- Purpose: stop a dropped spanner from bridging the battery poles in a mower's electrical box.
- Two batteries stand end to end, each 181 mm long, 77 mm wide and flat on top. One steel strap, 20 mm wide, runs over both and presses down through foam pads. Its legs come down 183 mm to each side.
- Datum: the strap's centre line and the joint between the batteries.
- The poles are sunk below the top, 25.5 mm behind the line, at 15 and 167 mm to each side. The batteries' rear edge is 36 mm behind it.
- On the right a fuse reaches out to 200 mm, past the strap's leg and no higher than the battery tops. On the left a cable lug reaches out to 189 mm, lower still.
- It should not come off while the strap is on.
- Vibration, damp, 24 V. 500 a year.

The poles lie below the battery tops, so a flat sheet can bridge them without touching. EPDM of 2 mm insulates, stands damp and bends over small steps. It is die cut to a plain outline.

The strap does the holding. The sheet runs under it and 2 mm past its front edge, so it can't come off until the strap does, and it needs no fasteners.

Rearward it reaches 37.5 mm, just past the batteries' edge and 12 mm beyond the poles' centres. Under the strap it is 362 mm wide, which fits between the legs. Behind the strap two wings widen it to 414 mm and cover the fuse with 7 mm to spare and the cable lug with 18 mm. The wings start 3 mm behind the strap, so its legs pass freely.

The outline is the same left and right, so the sheet fits either face up. The corners are rounded by 2 to 3 mm.

The model, in build123d:

```python
"""Terminal cover. Lies over the sunk poles and the main fuse, and comes off only with the strap."""

from build123d import *

SHEET = 2
BOX_FRONT = -357
BULKHEAD = BOX_FRONT - SHEET
BATTERY = (181, 77, 167)
STRAP_W = 20
STRAP_Y = -400
MAT_T, MAT_WING = 2, 26  # the rubber cover over the poles and the main fuse
CHOCK_Y = BULKHEAD - BATTERY[1] - 1.5


def rounded(*corners):
    """An outline through (x, y, radius) corners."""
    with BuildSketch() as outline:
        Polygon(*[c[:2] for c in corners], align=None)
        for x, y, r in corners:
            if r:
                fillet(outline.vertices().sort_by_distance((x, y))[0], r)
    face = outline.face()
    return face if face.normal_at().Z > 0 else -face


half, wing, front, step, rear = BATTERY[0], BATTERY[0] + MAT_WING, STRAP_W / 2 + 2, -STRAP_W / 2 - 3, CHOCK_Y - STRAP_Y
with BuildPart() as cover:
    extrude(rounded((-wing, rear, 3), (wing, rear, 3), (wing, step, 3), (half, step, 2), (half, front, 3), (-half, front, 3), (-half, step, 2), (-wing, step, 3)), amount=MAT_T)

result = cover.part
```
